An operator who stands close to a wafer grinder needs room for feet and knees, and a liner has to shut that recess off from the machine's inside. Taken from the machine's middle, front face and floor, the steel front wall is 2 mm thick and open from x −475 to 475 mm and from z 70 to 595 mm; the liner joins its back. Above, a frame tube fills y 2 to 62 mm with its underside at z 595 mm; its corners are rounded by 8 mm. A cross beam's front face stands at y 122 mm up to z 230 mm, and the iron bed juts over the recess to y 106 mm, from z 604 mm upward. Below z 70 mm two levelling feet stand under the recess's ends, about 800 mm apart, from y 17 to 163 mm. Shoes and knees knock against the liner. The yearly need is 40.

As much depth as the frame allows is what the operator gains from. The cross beam stands at 122 mm, so with 2 mm sheet the recess can be 120 mm deep, and the liner's back then lies against the beam.

I use DC01 sheet, laser-cut and folded, since it is welded to a steel wall and coated with it. The sides begin at y 2 mm, against the back of the front wall, and stand 950 mm apart, in line with the opening's edges.

The frame tube is already the front part of the ceiling. The liner therefore only adds a strip from y 62 mm to the back, folded forward from the rear wall. Its top is at z 597 mm, which leaves 7 mm under the bed. The upper corners, where this strip meets the sides, are welded.

Sides that ended level with the rear wall, at z 593 mm, would leave 2 mm open under the tube, and a strip no wider than its bend would stop 2 mm short of each side. So in front of the bends the sides go up to z 594.5 mm and the strip out to x ±475 mm, and the corners close for the weld. It also fills the hole, about 3 mm wide, that the bends leave in each rear corner. The strip's front edge stands 2 mm off the tube's rounded corner, and the sides 0.5 mm under the tube. These joints get a bead of sealant after the coat, which also fills the hollows between the tube's rounded corners and the tops of the sides.

There is no floor, so between the levelling feet shoes go in level with the room's floor. The long cut edges are broken 0.3 mm.

The part in OpenSCAD (millimetres):

```openscad
// Knee liner. x and y are measured from the machine's middle and front face; z = 0 is the liner's lower edge, 70 above the floor.

$fn = 96;

DECK = 655;  // top of the frame tube, above the floor
SHEET = 2;
BEND = 2;
EDGE_BREAK = 0.3;  // on cut and sawn edges that a hand meets; they are broken by hand before the coat
FOOT_H = 70;
TUBE = 60;
KNEE_W = 950;
KNEE_DEEP = 120;
KNEE_TOP = DECK - TUBE;
CORNER_GAP = 0.5;  // from the sides up to the frame tube and the top flange

deburred = true;

half = KNEE_W / 2;
top = KNEE_TOP - FOOT_H;
edge = deburred ? EDGE_BREAK : 0;
eps = 0.01;

// A block with upright corners of radius r1 below and r2 above, round the axes of the side bends.
module block(z, h, r1, r2) {
    hull()
        for (x = [BEND - half, half - BEND], y = [0, KNEE_DEEP - BEND])
            translate([x, y, z]) cylinder(h = h, r1 = r1, r2 = r2);
}

// The rear wall and both sides, bent from one strip.
module walls() {
    outer = BEND + SHEET;
    height = top - CORNER_GAP;
    difference() {
        hull() {
            block(0, height, outer - edge, outer - edge);
            block(edge, height - edge, outer, outer);
        }
        block(-1, height + 2, BEND, BEND);
        if (deburred)
            block(-eps, edge + eps, BEND + edge + eps, BEND);

        // the rear wall and its corners end lower, where the top flange bends off
        translate([-half - SHEET - 1, KNEE_DEEP - BEND, top - BEND])
            cube([KNEE_W + 2 * SHEET + 2, BEND + SHEET + 1, BEND]);

        // open front, with the free ends of the sides broken
        translate([0, 0, -1])
            linear_extrude(height + 2)
                polygon([
                    [-half - SHEET - 1, SHEET + edge + 1],
                    [-half - SHEET + edge, SHEET],
                    [-half - edge, SHEET],
                    [-half + 1, SHEET + edge + 1],
                    [half - 1, SHEET + edge + 1],
                    [half + edge, SHEET],
                    [half + SHEET - edge, SHEET],
                    [half + SHEET + 1, SHEET + edge + 1],
                    [half + SHEET + 1, -10],
                    [-half - SHEET - 1, -10]
                ]);
    }
}

// The top flange, with its bend down into the rear wall.
module flange() {
    step = 360 / $fn;
    back = SHEET + TUBE;
    y = KNEE_DEEP - BEND;
    z = top - BEND;
    rotate([90, 0, 90])
        linear_extrude(KNEE_W - 2 * BEND, center = true)
            polygon(concat(
                [[back, top + edge], [back, top + SHEET - edge], [back + edge, top + SHEET]],
                [for (a = [90 : -step : 0]) [y + (BEND + SHEET) * cos(a), z + (BEND + SHEET) * sin(a)]],
                [[KNEE_DEEP + SHEET, top - 10], [KNEE_DEEP, top - 10]],
                [for (a = [0 : step : 90]) [y + BEND * cos(a), z + BEND * sin(a)]],
                [[back + edge, top]]
            ));

    // in front of the bend it reaches out to the sides
    rotate([90, 0, 90])
        linear_extrude(KNEE_W, center = true)
            polygon([
                [back, top + edge],
                [back, top + SHEET - edge],
                [back + edge, top + SHEET],
                [y, top + SHEET],
                [y, top],
                [back + edge, top]
            ]);
}

// its upper corners are welded
union() {
    walls();
    flange();
}
```
